On our drone the left aileron is driven from its root by a servo that stays behind when the outer wing is pulled off. I need the part on the aileron that the servo engages. Datum: hinge line at the servo arm's outer face.

Two Ø4.2 brass pins point outboard from the arm. One is on the hinge line. The other is 15.9 mm behind and 2 mm below it, 6.5 mm long, with its last 1.6 mm coned. They slide in and out along the hinge line and must find their holes without being watched.

The aileron's foam root is 67 mm from hinge to trailing edge, about 19 mm thick at the hinge and 3 at the rear. It swings 22° up and 28° down together with the arm, beside the fixed inner wing. The outer wing's fixed rear face stands 1 mm ahead of the hinge line, and at the root it is hollowed to Ø9 about that line.

The servo stalls at 0.37 N m. Outdoor use; 600 a year.

Foam can't hold a pin, so the horn is a cap that covers the aileron's whole root, grips all but its last 18 mm and spreads the torque. It is injection moulded in ASA, for sunlight, with a 1.6 mm end plate and a 1.2 mm rim. The rim ends 11 mm from the cap's face near the hinge and about 4 mm from it at the thin trailing edge. Less the plate, it laps the foam by 9.4 mm near the hinge; the foam's thin last 18 mm don't enter the cap, and stop at the rim's edge.

The pivot has a Ø4.3 bore. The second pin has a slot, 4.3 mm high and 5.2 long, so spacing errors don't bind. Its 0.1 mm of play at 16 mm is 0.36° of aileron, and the pivot's 0.1 mm can add as much when the load reverses: 0.72° in all.

At stall that pin pushes with 0.37 / 0.016 = 23 N. About 3.6 mm of its full diameter bears in the slot, which gives 1.5 MPa.

Both holes begin in a 45° funnel, 0.8 mm deep. The slot's mouth is thus 5.9 mm high, and catches the second pin's Ø2.8 tip up to 1.5 mm off. With the outer wing off the aileron hangs free, so the pins find their way in only if a hand holds it within 5° of the arm, or 6 mm at the trailing edge; that can be done by feel. A thin web ties the slot's boss to the rim above and below. The cap's face stands 0.5 mm off the arm, and its nose is bevelled for the swing.

The model, in CadQuery:

```python
"""Aileron horn left, in its place on the aircraft: x to the right wing tip from the centre plane, y forward from the
wing's leading edge, z up from the floor. The hinge line meets the servo arm's outer face at (-430, -190, 207.5).
The right horn is built first, and mirrored at the end."""

import math
import cadquery as cq

CHORD = 257
WING_DEPTH = 32
WING_Z = 212
INCIDENCE = 2.9
CAMBER = 0.24  # of the section's thickness
EDGE = 3  # trailing edges, as thin as the foam fills
MID_X = 426
AILERON_Y = -190
AILERON_Z = 207.5
AILERON_ARM_TILT = 7
PLATE = 1.6
RIM = 1.2
PROUD = 0.3
DRAFT = 0.8
RIB_NOSE = 3.5
ARM_RADIUS = 16
STUD_SLOT = (5.2, 4.3)
HORN_BOSS = 5.5
HORN_FUNNEL = 0.8
AILERON_ARM_X = 430
HORN_GAP = 0.5
AILERON_HORN = 11
HINGE_GAP = 1
NOSE_LAND = 1.5
NOSE_BEVEL = 26
Z = cq.Vector(0, 0, 1)


def tan(degrees):
    return math.tan(math.radians(degrees))


def loft(start, end):
    return cq.Workplane(obj=cq.Solid.makeLoft([start, end], True))


def ordinate(s, depth, camber, edge):
    """Mean line and half thickness of a four-digit aerofoil at the share s of its chord."""
    half = 5 * depth * (0.2969 * math.sqrt(s) - 0.126 * s - 0.3516 * s**2 + 0.2843 * s**3 - 0.1036 * s**4) + edge * s / 2
    return camber * depth * (1 - ((s - 0.4) / (0.4 if s < 0.4 else 0.6)) ** 2), half


def wing_foil(x, grow=0, upto=1):
    """The wing's aerofoil at x, grown all round, and cut off at the share upto."""
    def point(t):
        s = min(upto * t * t, 1)
        mean, half = ordinate(s, WING_DEPTH, CAMBER, EDGE)
        return cq.Vector(-CHORD * s, mean + math.copysign(half, t))

    points = []
    for t in (k / 14 for k in range(-14, 15)):
        out = (point(min(t + 1e-4, 1)) - point(max(t - 1e-4, -1))).normalized().cross(Z)
        grown = point(t) + out * grow
        y = grown.x - grow * t**8
        points.append((y, WING_Z + y * tan(INCIDENCE) + grown.y))
    return cq.Workplane("YZ", origin=(x, 0, 0)).spline(points, parameters=list(range(29))).close().val()


def wedge_outline(x, grow=0):
    """The outline at x of what lies behind the aileron's bevelled nose, its nose moved outward by grow."""
    nose, high = grow - HINGE_GAP / 2, 16
    land = NOSE_LAND + grow * tan(NOSE_BEVEL / 2)
    rear = nose - (high - land) * tan(NOSE_BEVEL)
    corners = [(-90, -high), (rear, -high), (nose, -land), (nose, land), (rear, high), (-90, high)]
    return cq.Workplane("YZ", origin=(x, AILERON_Y, AILERON_Z)).polyline(corners).close().val()


def surface_wedge(start, end, grow=0, draft=0):
    """What lies behind a control surface's bevelled nose, about its hinge line."""
    return loft(wedge_outline(start, grow), wedge_outline(end, grow - (end - start) * tan(draft)))


def drive(x):
    """Workplane on the hinge line, facing +x and tilted with the servo arm."""
    tilt = math.radians(AILERON_ARM_TILT)
    return cq.Workplane(
        cq.Plane(origin=(x, AILERON_Y, AILERON_Z), xDir=(0, math.cos(tilt), math.sin(tilt)), normal=(1, 0, 0))
    )


def horn_holes(x, depth, grow=0, draft=0):
    """The bore for the pivot and the slot for the stud."""
    long, wide = STUD_SLOT
    far = grow - depth * tan(draft)
    bore = (
        drive(x)
        .circle(wide / 2 + grow)
        .workplane(offset=depth)
        .circle(wide / 2 + far)
        .loft(ruled=True)
    )
    slot = (
        drive(x)
        .center(-ARM_RADIUS, 0)
        .slot2D(long + 2 * grow, wide + 2 * grow)
        .workplane(offset=depth)
        .slot2D(long + 2 * far, wide + 2 * far)
        .loft(ruled=True)
    )
    return bore, slot


face = AILERON_ARM_X + HORN_GAP
depth = AILERON_HORN + 1
lean = depth * tan(DRAFT)

# The zone that the rim covers
zone = (
    cq.Workplane("XY")
    .polyline([
        (MID_X, -CHORD - 4),
        (face + RIB_NOSE, -CHORD - 4),
        (face + AILERON_HORN, -222),
        (face + AILERON_HORN, AILERON_Y + 2),
        (MID_X, AILERON_Y + 2),
    ])
    .close()
    .extrude(300, both=True)
    .edges(cq.selectors.NearestToPointSelector((face + AILERON_HORN, -222, 0)))
    .fillet(80)
)

# The cap's outside and the room in it, with the nose of the aileron
outside = loft(wing_foil(face, PROUD + lean), wing_foil(face + depth, PROUD)).intersect(
    surface_wedge(face - 1, face + 15, 0, DRAFT)
)
room = loft(
    wing_foil(face + PLATE, PROUD - RIM, 0.99), wing_foil(face + depth + 1, PROUD - RIM + lean, 0.99)
).intersect(surface_wedge(face - 1, face + 15, -RIM, -DRAFT))

# A hub on the hinge line and a slotted boss on a web. Both holes begin in a funnel.
hub, boss = horn_holes(face, HORN_BOSS, RIM + 0.1, DRAFT)
web = drive(face).center(-ARM_RADIUS, 0).rect(1.4, 28).extrude(HORN_BOSS, taper=DRAFT)
bore, slot = horn_holes(face - 1, AILERON_HORN + 2)
bore_funnel, slot_funnel = horn_holes(face - 0.2, HORN_FUNNEL + 0.4, HORN_FUNNEL + 0.2, 45)

horn = (
    outside.intersect(zone)
    .cut(room.cut(web).cut(boss))
    .union(hub)
    .cut(bore)
    .cut(slot)
    .cut(bore_funnel)
    .cut(slot_funnel)
)

result = horn.mirror("YZ")
```
